Each end of a rescue machine's hinge shaft needs a cover that also keeps the shaft from sliding out. The 12 mm shaft ends in a shoulder, our datum, with an M6 stud standing 10 mm out of it; the thread takes up the last 8 mm. The leg's ear ends 0.4 mm behind the shoulder and must stay free to turn. Round the ear is an opening 35.6 mm wide that should be hidden, at the bottom of a round recess of 45.2 mm in the machine's side, whose floor is level with the ear's end. The leg pulls across the shaft, so only knocks and handling load this part endwise. Hands and clothing brush past it, and it is washed with disinfectant. Make 12,000 a year.

At 12,000 a year a two-plate mould pays, and glass-filled nylon stands the knocks and the washing.

A rim of 44 mm covers the 35.6 mm opening and leaves 0.6 mm all round in the recess. Above it the cap steps in to a 35 mm knob with a domed top, 20 mm high in all, with rounded edges so that clothing slides off. The wall is 2.5 mm and the inside is hollow, which avoids a solid lump that would sink. Only the boss for the thread is thicker, up to 4.5 mm where it meets the top, and will draw a shallow ring into the dome; a fine grain on the mould's face hides it.

A 15 mm boss in the middle ends level with the rim and stands on the shaft's shoulder. The cap therefore tightens against the shaft and not the leg: the boss stays 0.4 mm clear of the ear, and the rim as far from the recess's floor. The stud pulls on the thread insert, though, so the nylon between insert and shoulder is squeezed too. It creeps, the thread slackens, and a cap that works off would free the shaft. So the cap is tightened by hand only, with low-strength thread-locking compound on the stud, renewed whenever the cap has been off.

The thread is a brass heat-set insert, M6 and 8 mm long, because a thread in the plastic would wear when the cap is taken off for service. Its 8 mm hole is 10 mm deep, so it sits 2 mm in, where the stud's thread begins. A narrower hole behind it gives the stud's tip room.

The model, in FreeCAD:

```python
"""Hinge cap."""

import math

import FreeCAD as App
import Part
from FreeCAD import Vector

DRAFT = 1  # degrees, on moulded walls
RIB_DRAFT = 0.6
CAP_RING, CAP_RING_H, CAP_D, CAP_H, CAP_WALL = 44, 12, 35, 20, 2.5
CAP_THREAD, CAP_THREAD_L, STUD_RELIEF = 6, 8, 2
INSERT_HOLES = {4: 5.6, 6: 8}


def drafted(d, z0, z1, true_at, lean=DRAFT):
    """A round prism from z0 to z1 that has the diameter d at the height true_at, and narrows upward by lean degrees."""
    slope = math.tan(math.radians(lean))
    return Part.makeCone(d / 2 - (z0 - true_at) * slope, d / 2 - (z1 - true_at) * slope, z1 - z0, Vector(0, 0, z0))


def arc(centre, radius, start, end):
    """The short arc about centre from start to end."""
    middle = (start - centre) + (end - centre)
    middle.normalize()
    return Part.Arc(start, centre + middle * radius, end).toShape()


def cap_body(inset=0):
    ring, knob, step, top = CAP_RING / 2 - inset, CAP_D / 2 - inset, CAP_RING_H - inset, CAP_H - inset
    r = 3 - inset
    apex, foot = Vector(0, 0, top), Vector(0, 0, -inset)
    ring_foot, knob_foot = Vector(ring, 0, -inset), Vector(knob, 0, step)

    # rounding between the ring's wall and the step
    up = Vector(ring - 0.3, 0, step) - ring_foot
    up.normalize()
    inward = up.cross(Vector(0, 1, 0))
    start = ring_foot + inward * r
    ring_centre = start + up * ((step - r - start.z) / up.z)
    ring_a = ring_centre - inward * r
    ring_b = ring_centre + Vector(0, 0, r)

    # the dome is a sphere centred on the axis
    dome_r = ((knob - 0.2) ** 2 + 3 ** 2) / (2 * 3)
    dome_centre = Vector(0, 0, top - dome_r)

    # rounding between the knob's wall and the dome
    up = Vector(knob - 0.2, 0, top - 3) - knob_foot
    up.normalize()
    inward = up.cross(Vector(0, 1, 0))
    start = knob_foot + inward * r
    offset = start - dome_centre
    along = offset.dot(up)
    travel = -along + math.sqrt(along ** 2 - offset.dot(offset) + (dome_r - r) ** 2)
    knob_centre = start + up * travel
    knob_a = knob_centre - inward * r
    outward = knob_centre - dome_centre
    outward.normalize()
    knob_b = dome_centre + outward * dome_r

    profile = Part.Wire([
        Part.LineSegment(apex, foot).toShape(),
        Part.LineSegment(foot, ring_foot).toShape(),
        Part.LineSegment(ring_foot, ring_a).toShape(),
        arc(ring_centre, r, ring_a, ring_b),
        Part.LineSegment(ring_b, knob_foot).toShape(),
        Part.LineSegment(knob_foot, knob_a).toShape(),
        arc(knob_centre, r, knob_a, knob_b),
        arc(dome_centre, dome_r, knob_b, apex),
    ])
    return Part.Face(profile).revolve(Vector(0, 0, 0), Vector(0, 0, 1), 360)


cap = cap_body().cut(cap_body(CAP_WALL))
cap = cap.fuse(drafted(INSERT_HOLES[CAP_THREAD] + 7, 0, CAP_H - 2, 0, -RIB_DRAFT)).removeSplitter()
seat = CAP_THREAD_L + STUD_RELIEF  # for the threaded insert
cap = cap.cut(drafted(INSERT_HOLES[CAP_THREAD], 0, seat, seat - CAP_THREAD_L / 2, RIB_DRAFT))
cap = cap.cut(drafted(CAP_THREAD + 0.6, seat, CAP_H - CAP_WALL, seat))

result = cap.removeSplitter()
Part.show(result)
```
